A robot's tool shaft runs in two nuts, one above the other. The lower sits in the arm's frame. This part holds the upper one, the screw nut, exactly in line with it; otherwise the shaft binds.

Datum: shaft axis and the tops of the frame's ribs (z = 0), x towards the nose.

- Ribs: M4 threads at x = -46 and -21, y = ±39; 3 mm dowels at x = -46, y = ±45.5. There is no support further forward.
- Nut's ring: 55.98 mm body let in from above, 6 mm deep, 72 mm flange seated at z = 6, six M4 screws on a 64 mm circle.
- A pulley turns below z = -1.
- The arm's outside lies at y = ±57 at x = -55, ±51 at x = -15 and ±43 at x = 20. Stay 5 mm inside it.
- Thrust: 315 N up or down.
- 800 a year.

The nut hangs 21 mm in front of the nearest screws, so the part is a short cantilever. In 6 mm S235 plate the moment of 315 × 21 = 6,600 N mm meets about 260 mm³ beside the bore and the screw holes. That is about 25 MPa at the screws, and the nut moves by about 0.01 mm.

Alignment matters more than strength. The plate is cut to outline and ground, so the nut's flange stands square to the shaft. The 56 mm H7 bore and the dowel holes are then milled. One dowel has a round hole. The other has a slot that points at the first, so it only stops the plate from turning and can't fight over the distance.

The outline follows the narrowing arm: 98 mm wide at the rear screws, then tapering to a 38.5 mm radius round the nut. The underside is flat and clears the pulley by 1 mm.

The model, in build123d:

```python
"""Nut housing. Carries the screw nut above its pulley"""

import math
from build123d import *

ARM_LENGTH = 275
STOCK = 1.5  # the bore's cutting body runs on 1 mm further than this above the face
FIT = 0.02  # play of a pilot in its H7 bore
LEAD_IN = 0.5
CLEAR = {3: 3.4, 4: 4.5, 5: 5.5, 6: 6.6}
NUT_RING_D = 56
NUT_PCD = 64
NUT_SCREWS = 6
RIB_Y = 43
MOTOR_PLATE = (42, 97)
HOUSING_T, HOUSING_R, HOUSING_CORNER = 6, 38.5, 5
HOUSING_SCREWS = [(x, j * 39) for x in (229, 254) for j in (-1, 1)]
HOUSING_PINS, PIN_D, PIN_SLOT = [(229, j * 45.5) for j in (-1, 1)], 3, 3.8  # the second dowel's hole is a slot of this length
UP = (Align.CENTER, Align.CENTER, Align.MIN)


def circle(pcd, count, start=0):
    """Places on a bolt circle."""
    return [(pcd / 2 * math.cos(math.radians(start + 360 * k / count)), pcd / 2 * math.sin(math.radians(start + 360 * k / count))) for k in range(count)]


def turned(points):
    """A body of revolution about Z from its half section (radius, z)."""
    with BuildPart() as part:
        with BuildSketch(Plane.XZ):
            Polygon(*points, align=None)
        revolve(axis=Axis.Z)
    return part.part


def bore(d, depth, above=STOCK + 1):
    """A bore with its lead-in, sunk from z = 0."""
    r = d / 2
    return turned([(0, -depth), (r, -depth), (r, -LEAD_IN), (r + LEAD_IN, 0), (r + LEAD_IN, above), (0, above)])


NUT_BOLTS = circle(NUT_PCD, NUT_SCREWS, 30)


def dowel_slot(dowels):
    """For the second of two dowels: it points at the first, and only keeps the piece from turning"""
    with BuildSketch() as slot:
        with Locations(dowels[1]):
            SlotOverall(PIN_SLOT, PIN_D + FIT, rotation=90)
    return slot.sketch


HOUSING_BOLTS, HOUSING_DOWELS = ([(x - ARM_LENGTH, y) for x, y in places] for places in (HOUSING_SCREWS, HOUSING_PINS))


def housing_plan():
    rear, middle = HOUSING_BOLTS[0][0], HOUSING_BOLTS[-1][0]
    with BuildSketch() as plan:
        with BuildLine():
            side = [(rear - 7, 0), (rear - 7, MOTOR_PLATE[1] / 2 + 0.5), (rear + 6, MOTOR_PLATE[1] / 2 + 0.5), (middle + 4, RIB_Y + 1), circle(2 * HOUSING_R, 1, 75)[0]]
            Polyline(*[(x, -y) for x, y in side[:0:-1]], *side[1:])
            ThreePointArc(side[-1], (HOUSING_R, 0), (side[-1][0], -side[-1][1]))
        make_face()
        fillet(plan.vertices().group_by(Axis.X)[0], HOUSING_CORNER)
    return plan.sketch


with BuildPart() as housing:
    extrude(housing_plan(), amount=HOUSING_T)
    with Locations((0, 0, HOUSING_T)):
        add(bore(NUT_RING_D, HOUSING_T), mode=Mode.SUBTRACT)
    for places, d in ((NUT_BOLTS, 4), (HOUSING_BOLTS, CLEAR[4]), (HOUSING_DOWELS[:1], PIN_D + FIT)):
        with Locations(places):
            Cylinder(d / 2, HOUSING_T, align=UP, mode=Mode.SUBTRACT)
    extrude(dowel_slot(HOUSING_DOWELS), amount=HOUSING_T, mode=Mode.SUBTRACT)

result = housing.part
```
